Round a robot's last joint, two cables of 6 and 5 mm roll up and down in a ring-shaped channel as the joint turns. The channel's drum turns with the output. Its open end needs a fixed cover.

- Datum: the joint's axis.
- The cover sits on the fixed housing, a plain cylinder of 138 mm.
- The turning drum is 159 mm outside and 155 mm inside, and its rim ends 1 mm short of the cover.
- A cloth sleeve of 162 mm inside diameter surrounds both.
- Both cables must enter the channel side by side, and their fixed ends must be tied down there.
- The only load is the cables' drag.
- It works in vacuum. One a year.

The cover is a flat ring, so it is cut by laser from 3.04 mm sheet of 6061-T6. It is then only tumbled, to take burrs and sharp edges off the gap and the holes, where the cables and their lacing cord would chafe. Its outside matches the drum at 159 mm, which leaves 1.5 mm to the sleeve all round. The inside is 138.1 mm, a slip fit on the housing with 0.05 mm for adhesive. Some 390 mm of edge is bonded, about 1,200 mm², ample for the drag of two cables and without a hole in the housing.

A gap 40 mm wide opens the ring for the cables. They take 11 mm side by side, and the rest is room to bend them in and to tie them.

Beside each edge of the gap is a 3.5 mm hole for lacing cord, on a radius of 74 mm. That is close to the middle of the ring's 10 mm width, so over 3 mm of metal remains on every side of the hole.

CAD program (build123d, mm):

```python
"""Loop cover. Bonded on the gear housing of J6, it closes the drum; the loops' fixed ends are laced to it at its gap."""

import math
from dataclasses import dataclass
from build123d import *

LIMITS = (150, 120, 150, 120, 90, 170)  # J1 to J6, each way from the middle of the range; within them the controller keeps the tool off the base
TOP = (Align.CENTER, Align.CENTER, Align.MAX)


def evenly(count, first=0):
    return [first + 360 * k / count for k in range(count)]


def polar(radius, angle):
    return radius * math.cos(math.radians(angle)), radius * math.sin(math.radians(angle))


def facing_up(points, z):
    return [Pos(x, y, z) for x, y in points]


def circle_of(pcd, angles):
    return [polar(pcd / 2, a) for a in angles]


def drill(places, d, depth):
    with Locations(places):
        Cylinder(d / 2, depth, align=TOP, mode=Mode.SUBTRACT)


DOWEL_D = 6
STOP_MARGIN = 9  # degrees from the end of the range to the middle of a stop pin
BEARING_Z = 23
HUB_NOSE = 12
CUP_WASHER_T = 3
GEAR_PIN_L, CUP_PIN_SUNK = 16, 1  # a cup's dowel ends under the washer's face
MOTOR_LENGTH = 50
MOTOR_WALL = 8
SHIELD_T = 12
SHIELD_SPIGOT = 2
BRAKE_L = 29
READER_PLATE_T = 5
ENCODER_H = 17
SCALE_W, SCALE_T, SCALE_SUNK, SCALE_GAP = 5.5, 1.5, 1, 0.5  # the output encoder's ring, in a rebate of the hub
SCALE_READER_T = 4.5
SCALE_LEAD_D = 3.5


@dataclass(frozen=True)
class Joint:
    size: str
    od: float  # gear housing and bracket ring
    length: float  # output face to the top of the cap
    bearing: tuple  # bore, outside and width of each main bearing
    spacer: float
    flange_d: float
    spigot_d: float
    hub_bore: float
    out_m: int
    out_pcd: float
    out_angles: tuple
    bolt_pcd: float  # screws of clamp ring, bracket and cap
    gear_size: int
    ratio: int
    spline: tuple  # outside, width, bolt circle and screw of the circular spline
    pitch_d: float
    cup_depth: float
    cup_boss: tuple  # outside, bore, thickness, bolt circle
    cup_screw: tuple  # thread and length
    gear_pin: float  # dowels of cup and circular spline
    cup_pin_pcd: float
    wave_hub: tuple  # outside, height over the spline, bore
    key: tuple  # width, length, depth in the shaft
    front_bearing: str
    stator: tuple  # outside, bore, stack, end winding, rim
    stack_rise: float  # stack over the motor housing's face
    rotor_bore: float
    face_z: float  # where the bracket ring seats
    eye_bore: float
    eye_h: float
    eye_m: int
    eye_angles: tuple
    foot_x: float  # axis to the face of the bracket's foot
    foot_z: float
    foot_w: float
    foot_t: float
    socket_at: tuple  # angle and height of the cable socket on the cap
    stop_angles: tuple
    stop_depth: float
    brake: float  # N m on the motor's shaft

    second_bearing_z = property(lambda j: BEARING_Z + j.bearing[2] + j.spacer)
    nut_z = property(lambda j: j.second_bearing_z + j.bearing[2])
    stop_pcd = property(lambda j: j.flange_d + 2 * DOWEL_D)
    nut_thread = property(lambda j: j.bearing[0] - 2)
    inner_lip = property(lambda j: j.bearing[0] + 0.36 * (j.bearing[1] - j.bearing[0]))
    outer_lip = property(lambda j: j.bearing[1] - 0.32 * (j.bearing[1] - j.bearing[0]))
    hub_top = property(lambda j: j.nut_z + HUB_NOSE)
    scale_bore = property(lambda j: j.nut_thread - 1 - 2 * SCALE_W)
    scale_z = property(lambda j: j.hub_top - SCALE_SUNK)
    scale_reader_z = property(lambda j: j.scale_z + SCALE_T + SCALE_GAP)
    ceiling_z = property(lambda j: j.scale_reader_z + SCALE_READER_T)
    scale_lead_r = property(lambda j: j.spline[0] / 2 + 1 + SCALE_LEAD_D / 2)
    cup_pin_depth = property(lambda j: GEAR_PIN_L + CUP_PIN_SUNK - CUP_WASHER_T - j.cup_boss[2])
    spline_z = property(lambda j: j.hub_top + j.cup_depth)
    motor_z = property(lambda j: j.spline_z + j.spline[1])
    wave_top = property(lambda j: j.motor_z + j.wave_hub[1])
    front_bearing_z = property(lambda j: j.wave_top + 3)
    motor_d = property(lambda j: j.stator[0] + 2 * MOTOR_WALL)
    stack_z = property(lambda j: j.motor_z + j.stack_rise)
    shield_z = property(lambda j: j.motor_z + MOTOR_LENGTH)
    rear_bearing_z = property(lambda j: j.shield_z - SHIELD_SPIGOT)
    brake_z = property(lambda j: j.shield_z + SHIELD_T)
    encoder_z = property(lambda j: j.brake_z + BRAKE_L + READER_PLATE_T)
    hex_z = property(lambda j: j.encoder_z + ENCODER_H + 3)
    cap_z = property(lambda j: j.face_z + j.eye_h)
    eye_sunk = property(lambda j: j.eye_h - 20)


SMALL = Joint(size="Small", od=138, length=238, bearing=(80, 100, 10), spacer=14, flange_d=90, spigot_d=54, hub_bore=46,
              out_m=5, out_pcd=72, out_angles=(45, 90, 135, 225, 270, 315), bolt_pcd=119,
              gear_size=25, ratio=120, spline=(85, 10, 75, 4), pitch_d=63.5, cup_depth=21.8, wave_hub=(25, 5.2, 11), key=(4, 10, 2.5),
              cup_boss=(40, 20, 5, 30), cup_screw=(6, 20), gear_pin=4, cup_pin_pcd=34,
              front_bearing="6002", stator=(50, 35, 14, 4, 1.6), stack_rise=27, rotor_bore=26,
              face_z=98, eye_bore=98, eye_h=36, eye_m=5, eye_angles=tuple(evenly(6)), foot_x=90, foot_z=116, foot_w=90, foot_t=14,
              socket_at=(60, 186), stop_angles=(LIMITS[4] + STOP_MARGIN, LIMITS[3] + STOP_MARGIN, 180), stop_depth=7, brake=0.5)
DRUM_D = 159
LACING_D = 2.5
LOOP_R = 73
LOOP_COVER_T = 3.04
LOOP_GAP = 40

with BuildPart() as cover:
    with BuildSketch():
        Circle(DRUM_D / 2)
        Circle(SMALL.od / 2 + 0.05, mode=Mode.SUBTRACT)
        Rectangle(DRUM_D, LOOP_GAP, align=(Align.MIN, Align.CENTER), mode=Mode.SUBTRACT)
    extrude(amount=LOOP_COVER_T)
    drill(facing_up(circle_of(2 * LOOP_R + 2, (-20, 20)), LOOP_COVER_T), LACING_D + 1, LOOP_COVER_T)

result = cover.part
```
